A school robot's legs swing on M3 screws and must be held off the body's side, and the front legs' drive links off those legs, in steps of 3 mm. On the guide screws and at those links, the steps start from the 2.4 mm thick nut that fixes the screw. The same piece should also keep a leg on its guide screw, where the leg has a 3.5 mm wide slot and the M3 lock nut is only 5.5 mm across its flats. The legs are 15.5 mm wide and rub lightly on the piece's face as they rock. Loads along the screw are small, since the nuts are backed off until the joint is free. Children sort and fit the pieces by hand, indoors. One robot takes twelve, so we need 18,000 a year.

Steps of 3 mm match standard 3 mm board, so each spacer can be a plain disc laser cut from MDF, and two stacked discs give 6 mm. Small discs fit in the gaps between larger pieces on a sheet, which helps at 18,000 a year.

The disc is 15 mm in diameter, about as wide as the legs, so they rub on a broad face and stay square to the screw. The size matters most at the slotted leg. A lock nut alone would overlap the 3.5 mm slot by only 1 mm a side across its flats. The disc overlaps it by 5.75 mm a side and can't be drawn in.

The bore is 3.3 mm, which slips over an M3 screw by hand. One size serves all twelve places. The steps follow the board's real thickness, so the screws need some length to spare.

The part in build123d (millimetres):

```python
"""Spacer. The disc that spaces the legs; it also serves as the guide washer."""

from build123d import *

BOARD = 3
RUN_HOLE = 3.3
SPACER_D = 15
bore = RUN_HOLE

with BuildPart() as spacer:
    with BuildSketch():
        Circle(SPACER_D / 2)
        Circle(bore / 2, mode=Mode.SUBTRACT)
    extrude(amount=BOARD)

result = spacer.part
```
